Design the cross member at the back of a cabinet, between its drawers and the cupboard below. Positions are in mm: x from the cabinet's middle, y forwards from the back panel's inner face, z from the floor.

It spans between two posts with faces at x −378 and +378. An upright, 19 wide and 40 deep (y 0 to 40), stands on it at x 0 with its foot at z 751. A wall tie can press that upright down with 110 N. The 9 mm back panel lies against the part at y 0 and should be fixed to it. Drawers pass over it at z 758, and the cupboard below needs its headroom. The buyer puts it in place with a screwdriver, and the joints shouldn't catch the eye. 3,000 a year, indoors.

Laid flat, a pine rail 40 mm wide and 19 mm thick gives the upright its whole foot and takes little headroom. It is 756 mm long, sawn from planed stock.

With 110 N at midspan the moment is 110 x 756 / 4 = 20.8 Nm. Leaving out the 6 mm dowel hole under the upright, the section sees about 10 MPa, which pine stands. Two pilot holes in the rear edge, 130 mm either side of the middle, let the screwed back panel help to keep the rail straight.

Each end has an 8 mm dowel hole for location and shear. Beside it is a bore for a cam bolt, which pulls the joint tight with half a turn. The cams sit in 14 mm deep bores on the underside, out of view, and leave 5 mm of wood above them.

The part in FreeCAD (millimetres):

```python
"""Rear rail, drawn upside down: z = 0 is its top face, 751 mm from the floor, and z runs down to the underside with the cams."""

import FreeCAD as App
import Part
from FreeCAD import Vector

CASE_W = 846
STOCK = 19  # planed pine of rails, doors, mullions and drawer fronts
FIT = 0.2
POST = 45
RAIL_W = 40
OPENING = CASE_W - 2 * POST
CAM_D = 15
CAM_DEEP = 14
CAM_END = 34
BOLT_BORE = 8
DOWEL_L, LARGE, SMALL, DOWEL_IN_FACE = 30, 8, 6, 10
PILOT = {3: 2, 3.5: 2.5, 4: 2.8}
LONG_PILOT = 21
HALF_DEEP = DOWEL_L / 2 + 1
FACE_DEEP = DOWEL_IN_FACE + 1
RAIL_DOWEL, RAIL_CAM = 10, 12.5  # from a rail's two edges
BACK_COLUMNS = (-130, 130)
BOTH = (-1, 1)


def long_rail(width):
    part = Part.makeBox(OPENING, width, STOCK, Vector(-OPENING / 2, 0, 0))
    for s in BOTH:
        end = s * OPENING / 2
        inward = Vector(-s, 0, 0)
        cam = Part.makeCylinder(
            (CAM_D + FIT) / 2,
            CAM_DEEP,
            Vector(s * (OPENING / 2 - CAM_END), width - RAIL_CAM, STOCK),
            Vector(0, 0, -1),
        )
        bolt = Part.makeCylinder(
            BOLT_BORE / 2, CAM_END - BOLT_BORE / 2, Vector(end, width - RAIL_CAM, STOCK / 2), inward
        )
        dowel = Part.makeCylinder(LARGE / 2, HALF_DEEP, Vector(end, RAIL_DOWEL, STOCK / 2), inward)
        part = part.cut(cam).cut(bolt).cut(dowel)
    return part


dowel = Part.makeCylinder(SMALL / 2, FACE_DEEP, Vector(0, RAIL_W / 2, 0))
pilots = [
    Part.makeCylinder(PILOT[3.5] / 2, LONG_PILOT, Vector(x, 0, STOCK / 2), Vector(0, 1, 0))
    for x in BACK_COLUMNS
]

result = long_rail(RAIL_W).cut(dowel)
for pilot in pilots:
    result = result.cut(pilot)

Part.show(result)
```
